This bolt joins the two blades of hand hedge shears and is the axis they turn on. One per tool, 100,000 a year.

Stack, measured from the underside of the head:

- 0 to 3.32 mm: upper blade, with an oblong hole 9.8 mm long and 8.3 mm across its flats. Bolt and blade must turn together.
- 3.32 to 6.64 mm: lower blade, which turns on the bolt in a round 8.3 mm hole.
- 6.64 to 9.84 mm: a nylon and a steel washer, 8.4 mm bore.
- 9.84 to 10.44 mm: wave washer, as tightened.
- 10.44 to 19.64 mm: M8 lock nut with a nylon insert.

Cutting a thick stem pulls the blades apart sideways with up to 2.7 kN. The tool gets wet and is stored damp. Assemblers tighten the nut by hand tool while the blades are tried.

At this volume a bolt is cold headed, with its thread rolled. That asks for diameters that only fall toward the tip: a 12 mm hexagon head, a 9.5 mm neck, then an 8 mm shank.

The neck has two flats 8.04 mm apart, which key it in the oblong hole, so nothing rubs under the head. It is 3 mm long, 0.32 mm short of the upper blade's inner face, so it can't touch the turning blade.

The shank stays plain to 8 mm from the head. The lower blade ends at 6.64 mm and therefore never runs on thread. M8 thread follows to 22 mm, which puts 2.4 mm through the nut and fully engages its insert.

Boron steel 23MnB4, hardened to 36 HRC, resists wear in the turning hole. Strength is ample: 2.7 kN over 50 mm² is about 54 MPa in shear. Zinc plating is for the damp.

CAD program (FreeCAD, mm):

```python
"""Pivot bolt."""

from math import cos, pi, sin

import FreeCAD as App
import Part
from FreeCAD import Vector

HEAD_AF, HEAD_H = 12, 5
NECK_D = 9.5
NECK_AF = 8.04
NECK_LEN = 3
THREAD_D = 8
BOLT_LEN = 22

Z_AXIS = Vector(0, 0, 1)

crown = HEAD_AF / 2 / cos(pi / 6) - 0.1
profile = Part.makePolygon([
    Vector(0, 0, 0),
    Vector(0, crown, 0),
    Vector(0, crown, HEAD_H - 0.7),
    Vector(0, HEAD_AF / 2 - 0.4, HEAD_H),
    Vector(0, 0, HEAD_H),
    Vector(0, 0, 0),
])
turned = Part.Face(profile).revolve(Vector(0, 0, 0), Z_AXIS, 360)

corner_r = HEAD_AF / 2 / cos(pi / 6)
corners = [Vector(corner_r * cos(i * pi / 3), corner_r * sin(i * pi / 3), 0) for i in range(6)]
hexagon = Part.Face(Part.makePolygon(corners + corners[:1]))
head = turned.common(hexagon.extrude(Vector(0, 0, HEAD_H)))

# two flats key it to the upper blade, so nothing rubs under the head
neck = Part.makeCylinder(NECK_D / 2, NECK_LEN, Vector(0, 0, -NECK_LEN))
neck = neck.rotated(Vector(0, 0, 0), Z_AXIS, 90)  # seam goes where a flat is cut
neck = neck.common(
    Part.makeBox(3 * NECK_D, NECK_AF, NECK_LEN, Vector(-1.5 * NECK_D, -NECK_AF / 2, -NECK_LEN))
)

shank = Part.makeCylinder(THREAD_D / 2, BOLT_LEN - NECK_LEN, Vector(0, 0, -BOLT_LEN))
tip = [e for e in shank.Edges if e.BoundBox.ZMax < -BOLT_LEN + 0.1]
shank = shank.makeChamfer(0.8, tip)

result = head.fuse(neck).fuse(shank).removeSplitter()
Part.show(result)
```
